Upper half of a small drone's flight controller case. Datum: centre of the case's underside, z up; free height to z = 34.

The lower half is 32 (x) x 46 (y) mm with 1.4 mm walls and a seam at z = 10.6. A board with its top at z = 5.6 lies in it. Four 1.7 mm tapping screws come up through the board at x = ±12, y = ±6 and end at z = 10.3. This part must clamp the board.

At each y end a connector block stands on the board, 22.4 wide, 10 high and 8 deep, open outward. Behind it are eight columns of bare pins at 2.54 mm pitch, 0.64 mm thick, the nearest at y = ±8.9.

In the middle floats a sensor weight, 18 x 16 mm and 5.8 mm high with its board, on foam pads below and above. Each pad is 3.5 mm thick and wants squeezing to about 2.85. In a bump the weight must never reach the pins. 10,000 a year.

The foam sets the height. 5.6 + 2.85 + 5.8 + 2.85 puts the ceiling at z = 17.1, and a 1.4 mm roof makes 18.5. The lid is moulded in ABS, with its walls and ribs drafted along one draw.

Its rim has a lip, 0.6 mm deep, that stands inside the lower half with 0.14 mm of play. Four bosses, 3.5 mm across at the tip, reach down to the board and clamp it. The screws bite 4.7 mm into them, and a short rib ties each boss to the wall. Both end walls are cut away round the connector blocks.

The weight has only 0.9 mm before it meets bare pins. Four ribs therefore hang from the ceiling at x = ±7.62, midway between the two outer pin columns. They are 1 mm thick in a gap of 1.9 mm. Their faces stand at y = ±8.5 and stop the weight after 0.5 mm. Their tips are chamfered so that they find their way past the weight at assembly.

The part in CadQuery (millimetres):

```python
"""Controller lid."""

import math

import cadquery as cq

DRAFT = 1  # moulded walls
RIB_DRAFT = 0.6  # moulded ribs, posts and bores
LEAD_IN = 0.3
CASE_WALL, CASE_LIP, CASE_PLAY = 1.4, 0.6, 0.14
FC_SIZE, FC_SPLIT = (32, 46, 18.5), 10.6
FC_BOARD, FC_BOARD_Z = (28.4, 42.4, 1.6), 4
FC_DECK = FC_BOARD_Z + FC_BOARD[2]
FC_SCREWS = [(x, y) for x in (-12, 12) for y in (-6, 6)]
PIN_PITCH = 2.54
PIN_COLUMNS = 8
BLOCK_W = 22.4
BLOCK_D = 8
BLOCK_H = 10
WEIGHT = (18, 16, 5)
SENSOR_T = 0.8
CUSHION_FITTED = (FC_SIZE[2] - CASE_WALL - FC_DECK - WEIGHT[2] - SENSOR_T) / 2  # squeezed by the lid
SENSOR_SWAY, STOP_RIB = 0.5, (1, 6)  # fore and aft, ribs of the lid stop the weight short of the bare pins


def rounded_rect(width, depth, radius):
    """A rectangle with rounded corners."""
    return cq.Sketch().rect(width, depth).vertices().fillet(radius)


def flared_block(width, depth, height, draft):
    """A block that widens on all sides away from its base at z = 0."""
    growth = 2 * abs(height) * math.tan(math.radians(draft))
    return (
        cq.Workplane("XY")
        .rect(width, depth)
        .workplane(offset=height)
        .rect(width + growth, depth + growth)
        .loft(combine=True)
    )


def at_points(shape, points, z):
    """Copies of a shape at points of the level z."""
    return cq.Workplane("XY", origin=(0, 0, z)).pushPoints(points).eachpoint(lambda loc: shape.moved(loc))


def case_skin(size, split_z, way):
    """The outside of a case below (way -1) or above (1) its seam."""
    return (
        cq.Workplane("XY", origin=(0, 0, split_z))
        .placeSketch(rounded_rect(size[0], size[1], 3))
        .extrude(size[2] - split_z if way > 0 else -split_z, taper=DRAFT)
        .faces(">Z" if way > 0 else "<Z")
        .edges()
        .fillet(1.2)
    )


def case_half(size, split_z, way):
    """A shell with a stepped rim: the upper half's lip stands inside the lower half."""
    depth = (size[2] - split_z if way > 0 else split_z) - CASE_WALL
    step = (CASE_WALL + CASE_PLAY * way) / 2
    half = case_skin(size, split_z, way)
    lip = (
        cq.Workplane("XY", origin=(0, 0, split_z))
        .placeSketch(rounded_rect(size[0] - 2 * step, size[1] - 2 * step, 3 - step))
        .extrude(-CASE_LIP)
    )
    half = half.union(lip) if way > 0 else half.cut(lip)
    room = (
        cq.Workplane("XY", origin=(0, 0, split_z - CASE_LIP))
        .placeSketch(rounded_rect(size[0] - 2 * CASE_WALL, size[1] - 2 * CASE_WALL, 3 - CASE_WALL))
        .extrude(way * depth + CASE_LIP, taper=DRAFT)
        .faces(">Z" if way > 0 else "<Z")
        .edges()
        .fillet(0.3)
    )
    return half.cut(room)


def case_lid(size, split_z, screws, deck_z):
    """The screw bosses press the board onto the tray."""
    height = size[2] - CASE_WALL - deck_z
    boss_h = height + 0.2
    boss = cq.Solid.makeCone(1.75, 1.75 + boss_h * math.tan(math.radians(RIB_DRAFT)), boss_h)
    bore = cq.Solid.makeCone(0.72, 0.64, min(height, 7))
    return (
        case_half(size, split_z, 1)
        .union(at_points(boss, screws, deck_z))
        .cut(at_points(bore, screws, deck_z))
    )


ceiling = FC_SIZE[2] - CASE_WALL
lid = case_lid(FC_SIZE, FC_SPLIT, FC_SCREWS, FC_DECK)

block = flared_block(BLOCK_W + 4 * CASE_PLAY, 2 * BLOCK_D, -BLOCK_H, DRAFT)
block_points = [(0, -FC_SIZE[1] / 2), (0, FC_SIZE[1] / 2)]
lid = lid.cut(at_points(block.val(), block_points, FC_DECK + BLOCK_H + 2 * CASE_PLAY))

# a rib ties each boss to the wall
rib = flared_block(1.8, 2, ceiling - FC_SPLIT + CASE_LIP + 0.2, RIB_DRAFT)
rib_points = [(x + (2 if x > 0 else -2), y) for x, y in FC_SCREWS]
lid = lid.union(at_points(rib.val(), rib_points, FC_SPLIT - CASE_LIP))

# the weight's stops reach down between the outer columns of each pin block
tip, face = FC_DECK + CUSHION_FITTED, WEIGHT[1] / 2 + SENSOR_SWAY
stop = (
    flared_block(*STOP_RIB, ceiling - tip + 0.2, RIB_DRAFT)
    .faces("<Z")
    .edges("|X")
    .chamfer(2 * LEAD_IN)
)
stop_x, stop_y = (PIN_COLUMNS - 2) * PIN_PITCH / 2, face + STOP_RIB[1] / 2
stop_points = [(x, y) for x in (-stop_x, stop_x) for y in (-stop_y, stop_y)]
lid = lid.union(at_points(stop.val(), stop_points, tip))

result = lid
```
